Each of a delivery cart's two rocking wheel arms swings on a 16 mm pin held between a pair of lugs; with two pairs a cart, that makes 1,600 lugs a year. Take the pin's centre as datum. The chassis plate's underside is 85 mm above it, and a cross rib's face stands 30 mm behind it; the lug joins both. The gap between the pair is 44 mm. Nothing may hang more than 20 mm below the pin, and the drive tyre comes within 38 mm of the pin's centre from the front. The pin's head, 24 mm across with two flats 21 mm apart, lies on the outer lug and must not turn. Wheel and caster stand outboard of the arm, so the outer lug takes about 1.2 kN upward, and twice that over a sill. Use is indoors and dry.

Welding to plate and rib suggests S235, and a flat laser-cut piece 6 mm thick does the job. At 2.4 kN the pin presses on the bore with 2,400 / (16 x 6) = 25 MPa.

The lug fills the corner between its two neighbours: its top edge is welded to the plate and its back edge to the rib, so fore-and-aft shocks don't bend it as a free tongue. It reaches 18 mm below the pin, and 19 mm ahead at pin height, clear of the tyre. The upper rear corner is cut off by 8 mm, out of the way of the weld between rib and plate.

The 16 mm bore is finished after welding, because heat would pull a pair out of line. An M5 thread 15 mm above the pin takes a screw whose 8.5 mm head stands 0.25 mm from the pin's flat and stops it turning. All four lugs are alike.

CAD program (CadQuery, mm):

```python
"""Pivot lug."""

import cadquery as cq

LUG_T = 6
PLATE_Z = 155
OUTRIGGER_Y = 130
AXLE_Z = 62.5
PIVOT = (100, 7.5)
PIN_D = 16
KEEPER_AT = 15

back, top = OUTRIGGER_Y - PIVOT[0], PLATE_Z - AXLE_Z - PIVOT[1]
lug = (
    cq.Workplane("XY")
    .workplane(offset=-LUG_T / 2)
    .polyline([(-18, -18), (back, -18), (back, top - 8), (back - 8, top), (-26, top)])
    .close()
    .extrude(LUG_T)
)
lug = lug.edges(cq.selectors.NearestToPointSelector((-18, -18, 0))).fillet(16)
lug = lug.edges(cq.selectors.NearestToPointSelector((back, -18, 0))).fillet(4)
lug = (
    lug.faces(">Z")
    .workplane(origin=(0, 0, 0))
    .hole(PIN_D)
    .pushPoints([(0, KEEPER_AT)])
    .hole(5)
)

result = lug
```
